Body of a bench rack that holds sample tubes beside magnets. Datum: mid-length, magnets' mid-plane, underside (x, y, z; mm).

- **Magnets:** twelve brittle discs, 18 x 6, axes along y, at x = 0, ±38.5 and z = 17, 35.8, 54.6, 73.4. Both faces work, at most 0.2 below the surface. Pull: 100 N each.
- **Tubes, upright, same x:**

| | 15 mL | 50 mL |
|---|---|---|
| y | −12.25 | 18.35 |
| Diameter | 16.9 | 29.3 |
| Standard opening | 17.2–17.5 | 30.2–31 |
| Cone length | 22 | 15 |
| Tip (4 across), z | −1.1 | 1.0 |
| Cap underside, z | 107.9 | 103.0 |

- **Feet:** four, 12 across, 3.5 high, at x = ±52, y = −23.5 and 28.5; underside 3.0 above the bench.

A 15 mL tube in a 50 mL place mustn't fall out. Top load 20 N. Wiped with ethanol. Limit 260 g; 500 a year.

The discs must work from both faces, so they fill through bores in a thin wall, with a flange below for the tips and one above as a guide. That is an I section: aluminium 6061-T6, sawn from an extrusion, milled and anodised.

- **Wall:** 6.2 mm, which sets each disc face 0.1 mm deep. Bores of 18.2 mm leave 0.1 mm all round for epoxy and a 0.6 mm web between neighbours.
- **Openings:** 17.5 and 30.3 mm, cut on through the root radius so that it can't foul a tube. The rear mouth is 14.8 mm, too narrow for a 16.9 mm tube.
- **Seats:** 6.6 and 9 mm holes, countersunk, catch the cones at the required heights.
- **Height:** 101.5 mm, 1.5 mm below the lower caps.
- **Windows and waisted ends:** they save about 52 g. The frame weighs about 215 g; a solid wall would exceed 260 g.
- **Foot recesses:** 12.5 mm across and 0.5 mm deep, giving the 3.0 mm stand.

Set on the top flange's rear edge beside an outer opening, the 20 N load stresses it to about 20 MPa, far below yield.

The model, in CadQuery:

```python
"""Frame."""

from math import radians, tan
import cadquery as cq

FRONT, REAR = -1, 1
LENGTH = 118.5
HEIGHT = 101.5
WALL = 6.2
FLANGE = 4.7
BASE_REACH = {FRONT: 34.5, REAR: 35.5}  # from the middle of the wall
TOP_REACH = {FRONT: 20.3, REAR: 33.3}  # every mouth is narrower than a 15 mL tube
ROOT_R = 3  # between wall and flanges
CORNER_R = 6  # corners of the base
TOP_CORNER_R = {FRONT: CORNER_R, REAR: 10}
EDGE_R = 1
BREAK = 0.4  # chamfer round the underside
SLOPE_RUN = 8.2  # along both edges of the base
SLOPE_ANGLE = 20
SLOPE_R = 3  # blend at the top of each slope
LIP = FLANGE - SLOPE_RUN * tan(radians(SLOPE_ANGLE))
PITCH = 38.5
STATIONS = (-PITCH, 0, PITCH)
OPENING_D = {FRONT: 17.5,  # standard tube 15 hole
             REAR: 30.3}  # standard tube 50 hole
WALL_GAP = {FRONT: 0.4, REAR: 0.1}  # from the wall to each opening
TUBE_AXIS = {side: WALL / 2 + WALL_GAP[side] + d / 2 for side, d in OPENING_D.items()}
MOUTH_R = 1.1  # finger tips
SEAT_D = {FRONT: 6.6, REAR: 9}  # the blunt 50 mL cone needs the wider hole to enter 3 deep
SEAT_SINK_D = {FRONT: 9.4, REAR: 10.5}
SEATS = {side: [(x, side * axis) for x in STATIONS] for side, axis in TUBE_AXIS.items()}
WINDOW_W = 13
WINDOW_H = 82.5
WINDOW_X = PITCH / 2
SHOULDER_R = 1.5  # where a waist meets the end
MAGNET_D = 18
MAGNET_Z = 17
MAGNET_PITCH = 18.8
NORTH, SOUTH = 1, -1
POLES = (NORTH, NORTH, SOUTH, SOUTH)  # facing the front, up each column; like pairs reach far
MAGNET_ROWS = len(POLES)
BOND = 0.1  # epoxy round each disc; 0.05 glass beads in it keep the disc off the bore
BORE_D = MAGNET_D + 2 * BOND
BORE_BREAK = 0.15  # lead-in at both mouths
BORES = [(x, MAGNET_Z + row * MAGNET_PITCH) for x in STATIONS for row in range(MAGNET_ROWS)]
FOOT_D = 12
FOOT_X = 52
FOOT_Y = {FRONT: 23.5, REAR: 28.5}  # furthest out behind the heavy 50 mL tubes
RECESS_D = FOOT_D + 0.5
RECESS_DEPTH = 0.5
FEET = [(i * FOOT_X, side * y) for i in (-1, 1) for side, y in FOOT_Y.items()]


def half_section(side):
    """Corners (y, z, radius) of one side of the I section, from the underside up."""
    base, top = BASE_REACH[side], TOP_REACH[side]
    return [(side * y, z, radius) for y, z, radius in (
        (base, 0, 0), (base, LIP, 0), (base - SLOPE_RUN, FLANGE, SLOPE_R), (WALL / 2, FLANGE, ROOT_R),
        (WALL / 2, HEIGHT - FLANGE, ROOT_R), (top, HEIGHT - FLANGE, 0), (top, HEIGHT, 0))]


SECTION = half_section(REAR) + half_section(FRONT)[::-1]

frame = (
    cq.Workplane("YZ", origin=(-LENGTH / 2, 0, 0))
    .polyline([(y, z) for y, z, _ in SECTION])
    .close()
    .extrude(LENGTH)
)
for y, z, radius in SECTION:
    if radius:
        frame = frame.edges(cq.selectors.NearestToPointSelector((0, y, z))).fillet(radius)
frame = frame.edges("|Z").filter(lambda e: e.Center().z < FLANGE).fillet(CORNER_R)
for side in (FRONT, REAR):
    frame = (
        frame.edges("|Z")
        .filter(lambda e: e.Center().z > HEIGHT - FLANGE and side * e.Center().y > WALL)
        .fillet(TOP_CORNER_R[side])
    )

# Windows and waists
windows = (
    cq.Workplane("XZ", origin=(0, WALL / 2, 0))
    .pushPoints([(i * x, HEIGHT / 2) for x in (WINDOW_X, LENGTH / 2) for i in (-1, 1)])
    .slot2D(WINDOW_H, WINDOW_W, 90)
    .extrude(WALL)
)
frame = frame.cut(windows)
frame = (
    frame.edges("|Y")
    .filter(lambda e: abs(e.Center().x) > LENGTH / 2 - EDGE_R
            and FLANGE + ROOT_R < e.Center().z < HEIGHT - FLANGE - ROOT_R)
    .fillet(SHOULDER_R)
)

# C-shaped openings, which run down through the root radius
for side in (FRONT, REAR):
    reach = side * TOP_REACH[side]
    openings = (
        cq.Sketch()
        .push([(0, reach + side * FLANGE)])
        .rect(2 * LENGTH, 2 * FLANGE)
        .push(SEATS[side])
        .circle(OPENING_D[side] / 2)
        .reset()
        .clean()
        .vertices(cq.selectors.BoxSelector((-LENGTH / 2, reach - 1, -1), (LENGTH / 2, reach + 1, 1)))
        .fillet(MOUTH_R)
        .reset()
    )
    frame = frame.cut(
        cq.Workplane("XY", origin=(0, 0, HEIGHT)).placeSketch(openings).extrude(-FLANGE - ROOT_R)
    )

# Round the windows, and the rim that runs from the waists on round both flanges and under the openings
for side in (FRONT, REAR):
    frame = (
        frame.faces(cq.selectors.NearestToPointSelector((0, side * WALL, HEIGHT / 2)))
        .edges()
        .filter(lambda e: e.Length() < WINDOW_H)
        .fillet(EDGE_R)
    )
frame = frame.faces(">Z").edges().fillet(EDGE_R)  # leads a tube in
frame = frame.faces("<Z").edges().chamfer(BREAK)

# Seats for the tubes' tips
for side in (FRONT, REAR):
    frame = (
        frame.copyWorkplane(cq.Workplane("XY", origin=(0, 0, FLANGE)))
        .pushPoints(SEATS[side])
        .cskHole(SEAT_D[side], SEAT_SINK_D[side], 90, FLANGE)
    )

# Magnet bores
bores = (
    cq.Workplane("XZ", origin=(0, WALL / 2, 0))
    .pushPoints(BORES)
    .circle(BORE_D / 2)
    .extrude(WALL)
)
frame = frame.cut(bores)
frame = (
    frame.edges("%CIRCLE")
    .filter(lambda e: abs(e.radius() - BORE_D / 2) < 1e-4)
    .chamfer(BORE_BREAK)
)

# Recesses for the feet
recesses = cq.Workplane("XY").pushPoints(FEET).circle(RECESS_D / 2).extrude(RECESS_DEPTH)
frame = frame.cut(recesses)

result = frame
```
